A servo turns a camera head through one pair of spur gears. This is the small gear, on the servo's output.

- The large gear: aluminium, module 1, 20° pressure angle, 72 teeth, axis 48 mm away.
- Heights from the servo's boss: the large gear's teeth stand from 0.4 to 7.4 mm. The turning disc above is at 10.9 mm.
- Servo output: 25-tooth spline, 5.9 mm over the tips and 5.3 at the roots, from 0 to 3.8 mm high, with an M3 thread in its end. The M3 screw's head is 2.4 mm high.
- Stall torque of the servo: 1 N m. The head reverses often.
- Dry running under a cover; 12 a year.

A 48 mm centre distance at module 1 needs 96 teeth in all, so the pinion has 24 and the head turns at a third of the servo's speed. The teeth are thinned by 0.08 mm for backlash.

At stall the tooth force is 1 / 0.012 = 83 N. Over a 7 mm face that is 83 / (7 · 1 · 0.337) = 35 MPa at the root, low for brass. C360 cuts cleanly, which the fine spline needs, and it runs better dry against aluminium than aluminium would. The blank is turned and the teeth are hobbed.

The spline recess is 3.3 mm deep in an output 3.8 mm high. The pinion therefore rests on the spline's end, 0.5 mm clear of the boss, and its M3 screw clamps it there. It ends at 7.5 mm and the screw's head at 9.9 mm, 1 mm below the disc.

The part in FreeCAD (millimetres):

```python
"""Pan pinion. z = 0 is its lower face, with the spline's recess, 0.5 mm above the servo's boss."""

import math
import FreeCAD as App
import Part
from FreeCAD import Vector

CLEAR = {3: 3.4, 4: 4.5, 5: 5.5, 6: 6.6}  # ISO 273 clearance holes
MODULE = 1
BACKLASH = 0.08
PAN_PINION_TEETH = 24
SPLINE_D = 5.9
SPLINE_ROOT = 5.3
SPLINE_TEETH = 25
SPLINE_PLAY = 0.1
PINION_W = 7
PINION_SEAT = 3.3
SIDES = (-1, 1)


def polar(r, angle):
    return Vector(r * math.cos(math.radians(angle)), r * math.sin(math.radians(angle)), 0)


def gear_section(teeth):
    """Involute spur teeth, 20 degrees; a tooth points along +x."""
    pitch_r, pressure = MODULE * teeth / 2, math.radians(20)
    base, root, tip = pitch_r * math.cos(pressure), pitch_r - 1.25 * MODULE, pitch_r + MODULE
    involute = lambda a: math.tan(a) - a
    half = lambda r: math.degrees((math.pi * MODULE / 2 - BACKLASH) / (2 * pitch_r) + involute(pressure) - involute(math.acos(min(1, base / r))))
    start = max(base, root)
    edges = []
    for k in range(teeth):
        at = k * 360 / teeth
        for side in SIDES:
            flank = [Part.Arc(*[polar(r, at + side * half(r)) for r in (start, (start + tip) / 2, tip)]).toShape()]
            if root < start:
                flank.append(Part.LineSegment(polar(root, at + side * half(root)), polar(start, at + side * half(start))).toShape())
            if side < 0:
                edges += flank[::-1]
                edges.append(Part.Arc(*[polar(tip, at + s * half(tip)) for s in (-1, 0, 1)]).toShape())
            else:
                edges += flank
                edges.append(Part.LineSegment(polar(root, at + half(root)), polar(root, at + 360 / teeth - half(root))).toShape())
    return Part.Face(Part.Wire(edges))


def spline_corners(play=0):
    return [polar(((SPLINE_D, SPLINE_ROOT)[k % 2] + play) / 2, k * 180 / SPLINE_TEETH) for k in range(2 * SPLINE_TEETH)]


teeth = PAN_PINION_TEETH

section = gear_section(teeth)
gear = section.extrude(Vector(0, 0, PINION_W))
corners = spline_corners(SPLINE_PLAY)
recess = Part.Face(Part.makePolygon(corners + corners[:1])).extrude(Vector(0, 0, PINION_SEAT))
gear = gear.cut(recess)
gear = gear.cut(Part.makeCylinder(CLEAR[3] / 2, PINION_W + 2, Vector(0, 0, -1)))

result = gear
Part.show(result)
```
